The hull of a tracked robot rests on a steel frame with two lengthwise rails. Crosspieces join the rails and carry the hull's thin floor, on which the batteries stand.

- The rails are 40 mm square box tubes, with 352 mm between their inner faces.
- The floor lies on the rails' top faces and must rest on the crosspiece at the same level.
- Nothing may stand below the rails' underside, where the chassis begins.
- Load: the batteries weigh 33 kg. Count all of it on one crosspiece, three times over for rough ground: 971 N.
- Mud and water from below.
- Three in each robot, 15 a year.

Floor and chassis leave exactly the rails' height, so the same 40 × 40 × 2 mm box tube in S235 fits flush above and below. It also keeps the frame to one stock size.

Taken as a point load in the middle, 971 N × 352 mm / 4 gives 85 N m. The section modulus is about 3,470 mm³, so the stress is some 25 MPa. Between the tube's rounded corners the floor gets a flat seat 32 mm wide.

Both ends are sawn square at 352 mm and welded all round to the rails, which also closes the tube against water. It has no holes, so a saw with a length stop makes the whole piece. The rails' rounded corners leave a groove at each end above and below, 4 mm wide at the surface and open to the bore by some 0.5 mm. The weld must fill it, and is dressed flush on both faces for floor and chassis.

CAD program (build123d, mm):

```python
"""Hull bearer, along z about its middle; in the robot z runs across, from left to right."""

import math
from build123d import *

SIDES = (-1, 1)  # left, right
TUBE_40 = (40, 40, 2)
RAIL_X = 196


def sin(angle):
    return math.sin(math.radians(angle))


def cos(angle):
    return math.cos(math.radians(angle))


BEARER_L = 2 * RAIL_X - 40
section = TUBE_40
length = BEARER_L
mitres = (0, 0)

w, h, wall = section
with BuildPart(mode=Mode.PRIVATE) as tube:
    with BuildSketch():
        RectangleRounded(w, h, 2 * wall)
        RectangleRounded(w - 2 * wall, h - 2 * wall, wall, mode=Mode.SUBTRACT)
    extrude(amount=length / 2 + w, both=True)
    for end, mitre in zip(SIDES, mitres):
        split(bisect_by=Plane((0, 0, end * length / 2), z_dir=(end * sin(mitre), 0, -end * cos(mitre))))

result = tube.part
```
